A crawler's engine housing has a sloping trough in its nose, and you are designing the trough's bottom. Datum: the slewing axis, heights from the floor.

- The side cheeks' inner faces are 500 apart. The piece is welded to them.
- It starts 745 ahead of the axis at a height of 1,075, rises to 1,380 just behind the axis (8 mm), then goes straight up to the roof's underside at 1,557, where it is welded.
- Fitters reach hydraulic valves and a motor through it. A loose hatch of 576 x 440 lies on the slope, held by four M6 screws at 548 x 300.
- The screws go into press-in nuts, which need 8.7 mm holes and are 11 across behind the sheet.

Rain and stone dust fall on it. Forty are needed each year.

Slope and riser can be one sheet, so there is no seam where rain runs from the riser on to the slope. The slope rises at 22°, so a single fold of 68° with a 4 mm inside radius makes the riser. DC01 at 3 mm folds easily and holds press-in nuts.

The hatch sets the opening. I cut it 520 x 400 with 15 mm corners, so the hatch overlaps by 28 mm at the ends and 20 mm at the sides. The nut holes lie 14 mm beyond the opening's ends, which leaves room for the nuts' 11 mm bodies.

The opening sits in the middle of the 812 mm slope. That keeps it about 145 mm from the fold, so everything can be laser-cut flat and won't distort in the press brake.

CAD program (CadQuery, mm):

```python
"""Trough floor. x points to the rear from the slewing axis, y up from the ground, z across the machine."""

import cadquery as cq

CLINCH_HOLE = 8.7
SKIN, SKIN_R = 3, 4  # covers and their inside bend radius
ROOF_Z = 1560
TROUGH_HALF = 250
ROOF_SEAM_X = 5
TROUGH_PATH = [(-745, 1075), (ROOF_SEAM_X + SKIN, 1380), (ROOF_SEAM_X + SKIN, ROOF_Z - SKIN)]
TROUGH_WAY = (520, 400)
TROUGH_SCREWS = (548, 300)


def inset(path, by):
    """The line that runs by to the left of path."""
    points = [cq.Vector(*p) for p in path]
    lefts = [cq.Vector(0, 0, 1).cross(b - a).normalized() for a, b in zip(points, points[1:])]
    sides = [(lefts[max(k - 1, 0)], lefts[min(k, len(lefts) - 1)]) for k in range(len(points))]
    return [(p + (a + b) * (by / (1 + a.dot(b)))).toTuple()[:2] for p, (a, b) in zip(points, sides)]


def trough_slope():
    """The middle of the trough's floor, on its upper face."""
    a, b = (cq.Vector(*p) for p in inset(TROUGH_PATH, SKIN)[:2])
    return cq.Plane(origin=(a + b) * 0.5, xDir=b - a, normal=cq.Vector(0, 0, 1).cross(b - a))


upper = inset(TROUGH_PATH, SKIN)

floor = (
    cq.Workplane("XY")
    .polyline(TROUGH_PATH + upper[::-1])
    .close()
    .extrude(TROUGH_HALF, both=True)
    .edges(cq.selectors.NearestToPointSelector((*TROUGH_PATH[1], 0)))
    .fillet(SKIN_R + SKIN)
    .edges(cq.selectors.NearestToPointSelector((*upper[1], 0)))
    .fillet(SKIN_R)
)

way = (
    cq.Workplane(trough_slope())
    .placeSketch(cq.Sketch().rect(*TROUGH_WAY).vertices().fillet(15))
    .extrude(-SKIN)
)
screws = (
    cq.Workplane(trough_slope())
    .rarray(*TROUGH_SCREWS, 2, 2)
    .circle(CLINCH_HOLE / 2)
    .extrude(-SKIN)
)

result = floor.cut(way).cut(screws)
```
